Front trim for a safe's steel door. Datum: the door's face, mid-width at knob height; x right, y up, z outward, mm.

- Hide door holes between x −102 and 73, y ±44. The surrounding frame's front is at z 12; stay below z 15.
- Knob, 49 in diameter, turns at (−77, 0), its back at z 2.5.
- Lock head, 23 in diameter and 4 high, at (−22, 0), under a prise-off cover 37 x 82. The cover stands on ribs 3 deep. At its top and bottom ends hang spring legs, 12 wide, with 0.7 barbs 8.5 down.
- Self-adhesive keypad, 54.4 x 77.4 x 1, at (32.5, 0). It needs firm backing. Its flat tail, 13 wide, leaves the top edge and must pass behind the trim.
- Four 3.5 x 13 screws come through the 4 mm door at (−100, ±39) and (71, ±14).
- 20,000 a year, indoors.

So many wells and seats in one piece call for an injection moulding: ABS with 2 mm walls, painted silver. It is 212 x 100 mm and 12 mm high, flush with the frame, with a 1 mm raised pad round the knob. The outside has 3° of draft.

The knob's well is 52 mm wide at the mouth and open to the door, which leaves at least 1.3 mm round the knob. The cover's recess is 3 mm deep, for its ribs, with 0.3 mm of play all round. Behind it, two ribs end 8.5 mm below the face, where the barbs catch. A 29 mm well clears the lock head.

The keypad lies in a 55 x 78 mm window with a bevelled edge. The floor is solid under the keys, so they don't give. The tail folds back through a 16 x 4 mm slot, moulded from behind under the window's upper wall.

Four 7 mm bosses with 2.8 mm holes take the last 9 mm of the screws.

The model, in FreeCAD:

```python
"""Fascia."""

import math

import FreeCAD as App
import Part
from FreeCAD import Vector

WALL = 2
FASCIA_X, FASCIA_L, FASCIA_H, FASCIA_T, FASCIA_END, FASCIA_R = -24, 212, 100, 12, 19, 12
FASCIA_SCREWS = [(x, side * y) for x, y in ((-100, 39), (71, 14)) for side in (1, -1)]
KNOB_X = -77
WELL_D = 52
PAD = (64, 62)
PAD_H = 1
LOCK_X, LOCK_WELL = -22, 29
FLAP = (37, 82)
FLAP_SEAT = 9
FLAP_LEG = 12
LEG_L = 8.5
LEG_PLAY = 0.3
KEYPAD_X, WINDOW, WINDOW_BEVEL, KEYPAD_SEAT, KEYPAD_T = 32.5, (55, 78), 2.5, 8, 1
MEMBRANE = (WINDOW[0] - 0.6, WINDOW[1] - 0.6)
TAIL_SLOT = (16, 4)
TAIL_Y = (MEMBRANE[1] + TAIL_SLOT[1]) / 2


def narrowing(height, draft):
    """How far a drafted side moves in over a height."""
    return height * math.tan(math.radians(draft))


def outline(arcs, z):
    """A closed wire of counterclockwise arcs (x, y, radius, from angle, to angle), with lines across the gaps."""
    arcs = [Part.makeCircle(r, Vector(x, y, z), Vector(0, 0, 1), a, b) for x, y, r, a, b in arcs]
    edges = []
    for arc, following in zip(arcs, arcs[1:] + arcs[:1]):
        edges.append(arc)
        start, end = arc.Vertexes[-1].Point, following.Vertexes[0].Point
        if start.distanceToPoint(end) > 1e-6:
            edges.append(Part.makeLine(start, end))
    return Part.Wire(edges)


def rectangle(size, radius, z, at):
    x, y = size[0] / 2 - radius, size[1] / 2 - radius
    corners = [(at[0] + i * x, at[1] + j * y) for i, j in ((1, 1), (-1, 1), (-1, -1), (1, -1))]
    if radius:
        return outline([(*corner, radius, 90 * i, 90 * i + 90) for i, corner in enumerate(corners)], z)
    return Part.makePolygon([Vector(*corner, z) for corner in corners + corners[:1]])


def block(size, radius, start, end, draft=0, at=(0, 0)):
    """A block with round corners from z = start to end, which narrows toward its end."""
    inset = narrowing(abs(end - start), draft)
    end_radius = radius - inset if radius else 0
    sections = [rectangle(size, radius, start, at), rectangle(grown(size, -2 * inset), end_radius, end, at)]
    return Part.makeLoft(sections, True, True)


def peg(diameter, start, end, draft, at):
    """A round boss or hole from z = start to end, which narrows toward its end."""
    height = abs(end - start)
    radius = diameter / 2
    return Part.makeCone(
        radius, radius - narrowing(height, draft), height, Vector(*at, start), Vector(0, 0, end - start)
    )


def grown(size, by):
    return size[0] + by, size[1] + by


def fascia_outline(inset, z):
    end_r = ((FASCIA_H / 2) ** 2 + FASCIA_END**2) / (2 * FASCIA_END)
    end_x = FASCIA_L / 2 - end_r
    y = FASCIA_H / 2 - FASCIA_R
    reach = math.sqrt((end_r - FASCIA_R) ** 2 - y**2)
    x = end_x + reach
    angle = math.degrees(math.atan2(y, reach))
    arcs = []
    for side, turn in ((1, 0), (-1, 180)):
        arcs += [
            (FASCIA_X + side * x, -side * y, FASCIA_R - inset, turn - 90, turn - angle),
            (FASCIA_X + side * end_x, 0, end_r - inset, turn - angle, turn + angle),
            (FASCIA_X + side * x, side * y, FASCIA_R - inset, turn + angle, turn + 90),
        ]
    return outline(arcs, z)


def fascia_form(inset, top, edge):
    sections = [fascia_outline(inset, 0), fascia_outline(inset + narrowing(top, 3), top)]
    form = Part.makeLoft(sections, True, True)
    face = max(form.Faces, key=lambda f: f.CenterOfMass.z)
    return form.makeFillet(edge, face.Edges)


def snap_seats(length, width, top, under, at):
    """For the cover's spring legs, hanging from z = top: the ribs that their barbs catch under, and the holes that they pass."""
    x, edge = at[0], length / 2 + LEG_PLAY
    ribs = [block((width + 2, 1.5), 0, under, top - LEG_L, 1, (x, at[1] + s * (edge + 0.75))) for s in (1, -1)]
    holes = [block((width + 1, 4), 0, under - 1, top + 1, 0, (x, at[1] + s * (edge - 2))) for s in (1, -1)]
    return ribs, holes


FLAP_RECESS = grown(FLAP, 2 * LEG_PLAY)


def tail_slot():
    """From behind, into the foot of the window's upper wall."""
    return block(TAIL_SLOT, 0, KEYPAD_SEAT - WALL, KEYPAD_SEAT + KEYPAD_T, 3, (KEYPAD_X, TAIL_Y))


under, knob, lock, keypad = FASCIA_T - WALL, (KNOB_X, 0), (LOCK_X, 0), (KEYPAD_X, 0)
ribs, holes = snap_seats(FLAP[1], FLAP_LEG, FASCIA_T, FLAP_SEAT - WALL, lock)
part = (
    fascia_form(0, FASCIA_T, 1.5)
    .cut(fascia_form(WALL, under, 1))
    .fuse(block(PAD, 5, FASCIA_T, FASCIA_T + PAD_H, 35, knob))
    .cut(block(grown(PAD, -WALL), 4, under, under + PAD_H, 35, knob))
    .fuse(peg(WELL_D + 2 * WALL, under + PAD_H, 0, 1, knob))  # the knob's well
    .cut(peg(WELL_D, FASCIA_T + PAD_H, 0, 1, knob))
    .fuse(block(grown(FLAP_RECESS, 2 * WALL), 2, under, FLAP_SEAT - WALL, 1, lock))  # seat of the keyhole cover
    .fuse(peg(LOCK_WELL + 2 * WALL, FLAP_SEAT - WALL, 0, 1, lock))
)
for rib in ribs:
    part = part.fuse(rib)
for hole in [block(FLAP_RECESS, 1, FASCIA_T, FLAP_SEAT, 0, lock), peg(LOCK_WELL, FLAP_SEAT, 0, 1, lock), *holes]:
    part = part.cut(hole)
part = (
    part.fuse(block(grown(WINDOW, 6), 5, under, KEYPAD_SEAT - WALL, 12, keypad))  # the keypad's window
    .cut(block(WINDOW, 2, FASCIA_T - WINDOW_BEVEL, KEYPAD_SEAT, 1, keypad))
    .cut(tail_slot())
    .cut(block(grown(WINDOW, 2 * WINDOW_BEVEL), 2 + WINDOW_BEVEL, FASCIA_T, FASCIA_T - WINDOW_BEVEL, 45, keypad))
)
for at in FASCIA_SCREWS:
    part = part.fuse(peg(7, under, 0, 1, at)).cut(peg(2.8, 0, under + 0.3, 0.5, at))

result = part.removeSplitter()
Part.show(result)
```
